Design the carrier on which a drone's battery is strapped at the bench and then slid in from the front. Datum: middle of the pack in plan, on the floor sheet's top face; y runs aft.

The pack is 76 wide, 190 long and 65 high, weighs 1.9 kg and rests on 3.5 mm foam. Two fixed sleeves stop its rear at y 95; the carrier must stop its front, through 3.5 mm foam. Two straps, 20 mm wide and 1 mm thick, go round it at y ±37. The carrier runs in two grooves, open from z 2 to 3.75, with lips at x ±31.2 and bottoms at x ±33.75, from y -120 to 76. Screw heads below, 5.7 mm across and at x ±18 and ±28, stand up to z 1.65. A thumb screw with a 6 mm collar, at x 0, y -127, pins it.

A full-thrust climb or acceleration gives 27 N in any direction. We build 60 a year.

One piece of 1.5 mm sheet can be runner, floor and front stop together, so the sled is laser-cut and bent from 5052, which folds without cracking. It is 67 mm wide: 0.25 mm of play at each groove bottom, and 2.3 mm held under each lip.

Two flanges, 20 mm wide and 20 high, fold up in front. Their inner faces lie at y -98.5, which leaves just the 3.5 mm of foam. With 27 N shared between them at mid-pad, each bend sees 13.5 x 10.5 / 7.5 mm3 = 19 MPa.

Between the flanges a flat tongue, 16 mm wide, runs forward to the thumb screw, with a 6.2 mm hole for its collar. The gap of 2 mm on each side lets the flanges fold while the tongue stays flat. Slots 3 mm wide, from x 13 to 16 on each side, take the straps. Under the sled these hang down to z 1, but they reach only to x ±14 and so pass between the inner screw heads, which begin at x ±15.15. Three windows save weight.

The model, in build123d:

```python
"""Battery sled. Its origin lies under the battery's middle, on the sled's underside, 2 mm above the floor sheet."""

from build123d import *

Z = Vector(0, 0, 1)
SIDES = (1, -1)  # left, right
CUT = Mode.SUBTRACT
SHEET = 1.5
BATTERY = (76, 190, 65)
BATTERY_Y = -1
PAD_YS = (-74, 0, 74)
STRAP_YS = (-37, 37)
STRAP_W = 20
STRAP_SLOT = (13, 3)
SLED = (67, 184)
SLED_WINDOW = (26, 40)
SLED_STOP, SLED_STOP_X, SLED_TONGUE = (20, 20, 3), 20, 16  # two flanges in front of the battery (width, height, corner), and the tongue between them
STOP_PAD = (16, 14, 3.5)
SLED_BEND = SHEET - BATTERY[1] / 2 - STOP_PAD[2]
LATCH_Y, LATCH_HOLE = -128, 6.2  # the collar of a thumb screw pins the tongue to the floor sheet; LATCH_Y and BATTERY_Y count from the aircraft's masts


def fan(r, start, end):
    """A sector of a circle about the origin."""
    arc = Edge.make_circle(r, start_angle=start, end_angle=end)
    return Face(Wire([Edge.make_line((0, 0), arc @ 0), arc, Edge.make_line(arc @ 1, (0, 0))]))


def ears(at, pitch):
    return [(at[0] + s * pitch / 2, at[1]) for s in SIDES]


def sled_floor():
    """The flat of the sled, up to where its flanges bend."""
    latch, (slot_x, slot_w) = LATCH_Y - BATTERY_Y, STRAP_SLOT
    with BuildSketch() as floor:
        RectangleRounded(*SLED, 2)
        SlotCenterPoint((0, latch / 2), (0, latch), SLED_TONGUE)
        with Locations(*ears((0, SLED_BEND), 2 * SLED_STOP_X)):
            Rectangle(SLED_STOP[0], 6 * SHEET, align=(Align.CENTER, Align.MIN))
        with Locations((0, latch)):
            Circle(LATCH_HOLE / 2, mode=CUT)
        with Locations(*[(0, y) for y in (PAD_YS[0] + 4, PAD_YS[1], PAD_YS[2] - 4)]):
            RectangleRounded(SLED_WINDOW[0], SLED_WINDOW[1] - 6, 5, mode=CUT)
        with Locations(*[at for y in STRAP_YS for at in ears((0, y), 2 * slot_x + slot_w)]):
            SlotCenterToCenter(STRAP_W + 1, slot_w, rotation=90, mode=CUT)
    return floor.face()


width, height, corner = SLED_STOP
with BuildPart() as sled:
    extrude(sled_floor(), amount=SHEET, dir=Z)
    with BuildSketch(*[Plane.YZ.offset(s * SLED_STOP_X) for s in SIDES]):
        with Locations((SLED_BEND, 2 * SHEET)):
            add(fan(2 * SHEET, 180, 270))
            Circle(SHEET, mode=CUT)
        with Locations((SLED_BEND - SHEET, 2 * SHEET)):
            Rectangle(SHEET, height - 2 * SHEET, align=(Align.MAX, Align.MIN))
    extrude(amount=width / 2, both=True)
    fillet(sled.edges().filter_by(Axis.Y).group_by(Axis.Z)[-1], corner)

result = sled.part
```
